A drone's mast, a 20 × 1 mm tube, has to stand upright on the hub's 1.5 mm deck, which has an 18.2 mm hole on the mast's axis and, right beneath it, a sleeve bored 18 mm. An M5 tie rod runs through the middle of everything and squeezes mast, foot, deck and sleeve together with about 2,000 N. The foot, 60 a year, works outdoors; from the deck's top, a lid's rubber grommet for a 27 mm round grips it at 31 mm, and a 2.5 mm compass lead that comes down inside the mast must leave toward −x below the lid, through a bush for an 8 mm hole.

Every interface but one is round and on one axis, so I turn the foot from 6061-T6 and anodise it.

A 17.9 mm spigot, 8 mm long, passes through the deck and 6.5 mm into the sleeve, which centres all three. The body is 27 mm across, to suit the grommet, and 64 mm high.

The mast stands in a 20.1 mm socket, 44 mm deep. That is more than two diameters, so the small play allows little lean. It rests on a ledge 20 mm above the deck, where the bore narrows to 14 mm. This bore leaves room for the lead beside the rod.

The lead's hole, 8 mm across, is 12 mm above the deck and through one wall only. Even there about 366 mm² remains, so the 2,000 N gives 5.5 MPa.

The top 6 mm taper to 23 mm, which also helps the grommet over.

CAD program (CadQuery, mm):

```python
"""Mast foot."""

import cadquery as cq

MAST_D = 20
MAST_WALL = 1
SPIGOT_D = MAST_D - 2 * MAST_WALL - 0.1
FOOT_D, FOOT_H, FOOT_SOCKET, FOOT_PILOT, FOOT_TAPER = 27, 64, 44, 8, (23, 6)
FOOT_LEAD = (8, 12)


def turned(profile):
    """A solid of revolution about z from (radius, z) corners."""
    return cq.Workplane("XZ").polyline(profile).close().revolve(360, (0, 0), (0, 1))


FOOT_BORE = MAST_D + 0.1
FOOT_OUTSIDE = [
    (SPIGOT_D / 2 - 0.5, -FOOT_PILOT),
    (SPIGOT_D / 2, 0.5 - FOOT_PILOT),
    (SPIGOT_D / 2, 0),
    (FOOT_D / 2, 0),
    (FOOT_D / 2, FOOT_H - FOOT_TAPER[1]),
    (FOOT_TAPER[0] / 2, FOOT_H),
]
FOOT_INSIDE = [
    (FOOT_BORE / 2 + 0.5, FOOT_H),
    (FOOT_BORE / 2, FOOT_H - 0.5),
    (FOOT_BORE / 2, FOOT_H - FOOT_SOCKET),
    (7, FOOT_H - FOOT_SOCKET),
    (7, -FOOT_PILOT),
]

lead = cq.Workplane("YZ", origin=(0, 0, FOOT_LEAD[1])).circle(FOOT_LEAD[0] / 2).extrude(-FOOT_D)
foot = turned(FOOT_OUTSIDE + FOOT_INSIDE).cut(lead)

result = foot
```
